Between a status light's diffuser and its LED board there is a gap of 2.7 mm, through which light would leak sideways and in which the diffuser would rattle. The part that fills this gap must press the diffuser forward against a rack panel, without hard spots, and send stray light back; it bears on the diffuser's flat rear rim, 26 x 32 mm outside with 1.5 mm corners and 18 x 24 mm inside with 1 mm corners, and must leave the LEDs within that opening free. Indoor use, 30,000 a year.

Pressing, sealing and taking up tolerance in one piece points to a soft foam. White foam also reflects the stray light, where black would swallow it.

It is 4 mm thick when free and is squeezed to 2.7 mm, about a third, so it still presses if the gap varies by a few tenths. The outline copies the rim, 26 x 32 mm around an 18 x 24 opening. That makes each web 4 mm wide, as wide as the foam is thick, so it stays upright when squeezed and doesn't fold into the light.

A plain flat frame is cut in one stroke by a steel-rule die from self-adhesive sheet. The adhesive holds it to the diffuser until the board closes the gap.

CAD program (CadQuery, mm):

```python
"""Light mask."""

import cadquery as cq

FLANGE = (26, 32)
FLANGE_R = 1.5
MASK_T = 4
POCKET, POCKET_R = [size - 2 * MASK_T for size in FLANGE], 1

pocket = cq.Workplane("XY").rect(*POCKET).extrude(MASK_T).edges("|Z").fillet(POCKET_R)

mask = (
    cq.Workplane("XY")
    .rect(*FLANGE)
    .extrude(MASK_T)
    .edges("|Z")
    .fillet(FLANGE_R)
    .cut(pocket)
)

result = mask
```
